Water and grinding dust must stay out of a robot's wrist joint where its plastic cover meets the aluminium housing. 1,500 seals a year.

- The housing is an 80 mm round barrel with a 3.5 mm wall, cut off at 20° to square. Its rim is therefore a flat oval, 85.1 × 80 mm.
- The cover has the same outline and a 2.5 mm wall.
- Three screws run parallel to the barrel's axis. Measured in the rim's plane from the oval's centre, with x along the long axis, they cross it at (18.5, ±30.1) and (−36.9, 0) mm.
- Round each screw, a 4.6 mm foot of the cover passes through to the housing and stops the gap at 1.0 mm.
- The housing has 9 mm bosses at the screws.
- The cover is light plastic and must not bow between screws. It is opened for service.
- IP65.

Between three small screws a plastic cover can't press hard, so the seal has to be soft. Closed-cell EPDM foam, 1.5 mm thick, is squeezed by a third when the feet stop at 1.0 mm. A solid rubber sheet would need far more force for that and could bow the cover.

The seal is die cut flat. Because the rim is a slanted cut, the outline is an oval, 84.5 × 79.4 mm. It stays 0.3 mm inside the barrel's edge, measured square to the axis, so that the squeezed foam hardly shows. The band is 3.3 mm wide at the oval's narrow width and 3.5 mm at its ends. It reaches past the inner edges of both walls.

At each screw the band widens into an eye of 9.6 mm, over the housing's boss. Its 5.8 mm hole leaves 0.6 mm beside the foot. Because the foot crosses the foam at a slant, only about 0.1 mm is left at the tightest place, on the cover's side; where the foot enters the housing there is more, so the foam isn't trapped under it. Once the cover is on, its feet keep the seal in place.

The part in build123d (millimetres):

```python
"""Small cap gasket."""

import math
from types import SimpleNamespace as Sizes
from build123d import *

GAP = 0.5  # running gap between two links
SEAM_SLOPE = 20  # the cap meets its housing on a slant
CAP_ANGLES = (60, 180, 300)
CAP_FOOT = 4.6
GASKET = 1.5
SHIELD = 8
BOARD = 1.6
CASE_LIP, CASE_GRIP = 3, 5  # the gear case's lip, and how far its screws and pins enter the housing
SHAFT_STOP = 1.2
READER, AIR_GAP = (14, 12, 3.2), 0.3  # the output encoder's reader


def module(**sizes):
    """A joint module's sizes, and its stations along the axis: z = 0 is the housing's mouth, the cap lies toward +z."""
    m = Sizes(**sizes)
    m.sleeve = m.dia - 2 * m.band_wall
    m.bearing_end = m.bearing_z + m.bearing_width
    m.case_z = m.bearing_end - GAP - CASE_LIP
    m.seat_z = m.case_z + m.case_flange
    m.case_length = m.case_flange + CASE_GRIP
    m.spline_z = m.bearing_end + m.cup_depth
    m.motor_z = m.spline_z + m.spline_width
    m.front_z = m.motor_z + 1.2
    m.wall_z = m.front_z + m.front[2] + 0.5
    m.stack_z = m.wall_z + 1 + m.overhang
    m.shield_z = m.stack_z + m.stack + m.overhang + 1
    m.deck_z = m.shield_z + SHIELD
    m.pin_z = m.deck_z + m.solenoid[2] / 2
    m.wheel_z = m.pin_z - m.wheel / 2
    m.board_z = m.deck_z + m.post
    m.headroom = m.post - 2.3  # under the tails of the board's pins
    m.rotor_end = m.deck_z + m.headroom
    m.plate_z = m.board_z + BOARD + m.post
    m.ring_z = m.plate_z - READER[2] - AIR_GAP
    m.shaft_start, m.shaft_end = SHAFT_STOP - m.flange_floor, m.plate_z
    m.nose, m.wheel_bore = m.front[0] - 1, m.rear[0] - 1
    m.tail = m.wheel_bore - 2 * m.ring_wall
    m.groove = 1.4 * m.cord  # a chamfer at the spigot's end squeezes the O-ring by a sixth
    m.collar_z = -(m.socket + GAP) / 2  # the coupling's screws lie 1.6 d from the ends of both spigot and sleeve
    m.notch, m.collar_flat = 1.5 * m.collar_pin + 0.5, 2 * m.collar_screw
    m.board = m.dia - 2 * m.wall - 3
    return m


SMALL = module(
    name="Small", dia=80, mouth=53, top=116, seam=84, band=9, cap_edge=4, cap_dish=62, cap_pcd=69.4,
    wall=3.5, band_wall=1.25, band_bore=75.8, counterbore=74, seat=64, ring_end=28.5, case_pcd=69, case_screw=2.5, case_count=8, case_flange=5, case_pin=2.5,
    spigot=70, spigot_bore=57, socket=10, link_bore=60, cord=1, collar_screw=3, collar_length=8, collar_sink=1.8, collar_count=16, collar_pin=3, pin_length=10,
    flange_floor=1.8, flange_fillet=2, hub=68, seal_width=3, flange_pilot=21, flange_pcd=31, flange_screw=4, flange_length=12, flange_count=8, dowel=3,
    bearing_z=4, bearing_width=12, bearing_od=62, rollers=42, roller=4, bearing_pcd=54, bearing_length=16, gear_screw=3, tie_pcd=54, tie_count=8, tie_angle=0, tie_thread=10,
    gear=17, ratio=100, spline_od=60, spline_width=6.5, spline_pcd=54, spline_count=8, teeth=43.2, cup_depth=21.4, case_bore=45,
    boss=29.5, boss_height=3.5, boss_bore=14, cup_pcd=21.5, cup_screw=4, cup_length=8, cup_thread=6, cup_count=8,
    stator=50, stack=14, overhang=4, rim=1.6, air=35, rotor_bore=26, motor_od=59.8, shield_pcd=55,
    front=(17, 26, 5), rear=(25, 37, 7), inner=(12, 21, 5), shaft_bore=10, rotor_shaft_bore=13, press=0.02,
    wheel=2, wheel_tip=34, wheel_root=29, ring_wall=0.5, slip=0.45, solenoid=(14, 10, 7), pin=3, stroke=2.3, spring=1, output_ring=24, key_angle=198,
    post=10, motor_plug=(8.5, 6, 11), power_wire=2, phase_wire=1.4, bush=4.5, liner=0.5,
    motor_pins=(3, 2.5, 1.2), peg=True, rated=24, peak=54,
    sockets={"branch power": (10, 16.5), "bus in": (46, 24.5), "motor encoder": (73, 17), "brake": (108, 27.5),
             "shaft power": (133, 16.5), "output encoder": (177, 22.5), "bus out": (243, 18.5), "motor": (301, 18.5)})


def ring(pcd, angles, z=0.0, down=False):
    """Places on a bolt circle; each one's z axis points out of the face."""
    return [Rot(0, 0, a) * Pos(pcd / 2, 0, z) * Rot(180 * down, 0, 0) for a in angles]


def seam_height(m, x):
    return m.seam + x * math.tan(math.radians(SEAM_SLOPE))


def cap_screws(m, lift=0.0):
    """Where each cap screw crosses the seam."""
    return [Pos(0, 0, seam_height(m, p.position.X) + lift) * p for p in ring(m.cap_pcd, CAP_ANGLES)]


m = SMALL

stretch = 1 / math.cos(math.radians(SEAM_SLOPE))
eyes = [(p.position.X * stretch, p.position.Y) for p in cap_screws(m)]
with BuildPart() as gasket:
    with BuildSketch():
        Ellipse((m.dia / 2 - 0.3) * stretch, m.dia / 2 - 0.3)
        Ellipse((m.dia / 2 - 3.6) * stretch, m.dia / 2 - 3.6, mode=Mode.SUBTRACT)
        with Locations(*eyes):
            Circle(4.8)
            Circle(CAP_FOOT / 2 + 0.6, mode=Mode.SUBTRACT)
    extrude(amount=GASKET)

result = gasket.part
```
